Design the shaft of a 500 mm wide roller brush that sweeps runways at 600 rpm; 20 are built a year. All places count from the brush's middle. Two bearings with 25 mm bores sit at 270 mm on either side, and their inner sleeves reach out to 290 mm. A toothed-belt pulley with a 25 mm bore is centred at 315 mm on one side. It drives through a parallel key, 8 x 7 x 20 mm, and the belt cover leaves room to 331 mm. The brush comes as half shells that close round 25 mm; their M6 screws cross the shaft at 50 and 200 mm on either side. Peak torque is 25 N·m, and the belt pulls sideways with about 500 N. Water and de-icing fluid reach everything.

Bearings, pulley and brush all want 25 mm, so the shaft can be plain bright bar in 304, cut to 623 mm and chamfered 1 mm at both ends. It needs no turned steps. The pulley hangs 45 mm outside its bearing: 500 N there makes 22.5 N·m, or 15 MPa in bending. The torque adds 8 MPa of shear. Both are low enough to leave room for the stress raised at keyway and holes.

The keyway is 8 mm wide, 20 mm long and 4 mm deep, centred under the pulley. Four 6.2 mm holes pass right through for the brush screws, which clamp opposite shells together and carry the torque. The brush can thus be changed with the shaft still in its bearings. The bar ends at 329 mm on the pulley side and at 294 mm on the other, just past the bearing's sleeve.

The model, in build123d:

```python
"""Brush shaft."""

from build123d import *

BRUSH_W = 500
BRUSH_SCREWS = 150
BRUSH_SHAFT_D = 25
BRUSH_SHAFT_X = (-294, 329)
PULLEY_X = (304, 326)
KEY = (8, 7, 20, 4)
X = Vector(1, 0, 0)
Z = Vector(0, 0, 1)
CUT = Mode.SUBTRACT


def span(size, middle=0):
    return middle - size / 2, middle + size / 2


def holes(d, starts, way, depth):
    with Locations(*[Plane(start, z_dir=way) for start in starts]):
        Cylinder(d / 2, depth, align=(Align.CENTER, Align.CENTER, Align.MIN), mode=CUT)


def outline(plane, points, radius=0):
    """A polygon on a plane, with its corners rounded."""
    turn = sum(a[0] * b[1] - a[1] * b[0] for a, b in zip(points, [*points[1:], points[0]]))
    with BuildSketch(plane) as sketch:
        Polygon(*(points if turn > 0 else points[::-1]), align=None)
        if radius:
            fillet(sketch.vertices(), radius)
    return sketch.sketch


def turned(profile, axis=Axis.Z, mode=Mode.ADD):
    """A profile of (radius, place along the axis), turned about that axis."""
    normal = (Z if abs(axis.direction.Z) < 0.5 else X).cross(axis.direction)
    revolve(outline(Plane(axis.position, x_dir=axis.direction.cross(normal), z_dir=normal), profile), axis, mode=mode)


def keyway_x():
    return sum(PULLEY_X) / 2


(a, b), r = BRUSH_SHAFT_X, BRUSH_SHAFT_D / 2
with BuildPart() as part:
    turned([(0, a), (r - 1, a), (r, a + 1), (r, b - 1), (r - 1, b), (0, b)], Axis.X)
    with BuildSketch(Plane((keyway_x(), 0, r - KEY[3]))):
        SlotOverall(KEY[2], KEY[0])
    extrude(amount=KEY[1], mode=CUT)
    holes(6.2, [(x, 0, r) for middle in span(BRUSH_W / 2) for x in span(BRUSH_SCREWS, middle)], -Z, 2 * r)

result = part.part
```
